- Ties together the tops of two rack posts and keeps them upright and parallel.
- The posts are 30 x 30 mm, and their inner faces are 270 mm apart.
- Each post has a 9 mm cross hole. An M8 screw comes through it from outside and stands 19 mm proud of the inner face. Take the line between the two holes as datum.
- A moving fork passes underneath, up to 17 mm below that line.
- A badly programmed fork can push the rack along its length with 120 N.
- Indoor use, in plain sight. 30 a year.

The job is a strut with a thread in each end. A length of 30 x 30 slotted profile in 6063 gives that with one saw setting: its core is 6.8 mm, the tapping size for M8. I cut it to 270 mm and tap both ends 24 mm deep, which leaves 5 mm beyond the tip of a screw that enters 19 mm.

The full 30 x 30 end face bears on the post. Clamped by the M8, it resists the rack's leaning sideways, which a thin tie bar could not do. The underside lies 15 mm below the screw line, so the fork passes with 2 mm to spare. A section more than 4 mm taller would touch it. The beam is anodised and needs no other work.

The model, in build123d:

```python
"""Beam."""

from typing import NamedTuple
from build123d import *

SIDES = (-1, 1)
ON_END = (Align.CENTER, Align.CENTER, Align.MIN)
PITCH = {2.5: 0.45, 3: 0.5, 4: 0.7, 5: 0.8, 6: 1.0, 8: 1.25}
TAP_DRILL = {3: 2.5, 4: 3.3, 5: 4.2, 8: 6.8}
DRILL_POINT = 0.3  # length of a 118 degree point, in diameters
PROFILE, PROFILE_R, CORE_D = 30, 2, TAP_DRILL[8]
SLOT_OPEN, SLOT_LIP, SLOT_W, SLOT_FLANK, SLOT_DEPTH, SLOT_FLOOR = 8.2, 2.1, 16.5, 2.6, 9, 8
POST_X = 150
BEAM_L = 2 * POST_X - PROFILE
CORE_TAP = 24


class Bore(NamedTuple):
    """A drilled hole from its mouth: depth at full diameter, thread and its depth, countersink, and whether it is reamed."""
    at: tuple
    along: tuple
    d: float
    depth: float
    tap: float = 0
    tap_depth: float = 0
    sink: float = 0
    ream: bool = False


def tapped(at, along, size, depth):
    return Bore(at, along, TAP_DRILL[size], depth + 2 * PITCH[size], size, depth)


def facing(at, way, x_dir=None):
    """The place at a point whose z axis points that way."""
    return Plane(origin=at, x_dir=x_dir, z_dir=way).location


def drill(holes):
    for hole in holes:
        with Locations(facing(hole.at, hole.along)):
            Cylinder(hole.d / 2, hole.depth, align=ON_END, mode=Mode.SUBTRACT)
            if hole.tap:
                Cylinder(hole.tap / 2, hole.tap_depth, align=ON_END, mode=Mode.SUBTRACT)
            if hole.sink:
                Cone(hole.sink / 2, 0, hole.sink / 2, align=ON_END, mode=Mode.SUBTRACT)
            with Locations((0, 0, hole.depth)):
                Cone(hole.d / 2, 0, DRILL_POINT * hole.d, align=ON_END, mode=Mode.SUBTRACT)


def mirrored(half):
    """A closed outline from its right half."""
    return half + [(-x, y) for x, y in reversed(half)]


def t_slot(face):
    """The outline of an 8 mm slot that opens toward +y in a face that far from the middle."""
    under = face - SLOT_LIP
    return mirrored([(SLOT_FLOOR / 2, face - SLOT_DEPTH), (SLOT_W / 2, under - SLOT_FLANK), (SLOT_W / 2, under), (SLOT_OPEN / 2, under), (SLOT_OPEN / 2, face)])


def profile_section():
    with BuildSketch() as section:
        RectangleRounded(PROFILE, PROFILE, PROFILE_R)
        with PolarLocations(0, 4):
            Polygon(*t_slot(PROFILE / 2), align=None, mode=Mode.SUBTRACT)
        Circle(CORE_D / 2, mode=Mode.SUBTRACT)
    return section.sketch


BEAM_HOLES = [tapped((s * BEAM_L / 2, 0, 0), (-s, 0, 0), 8, CORE_TAP) for s in SIDES]

with BuildPart() as beam:
    extrude(Plane.YZ * profile_section(), BEAM_L / 2, both=True)
    drill(BEAM_HOLES)

result = beam.part
```
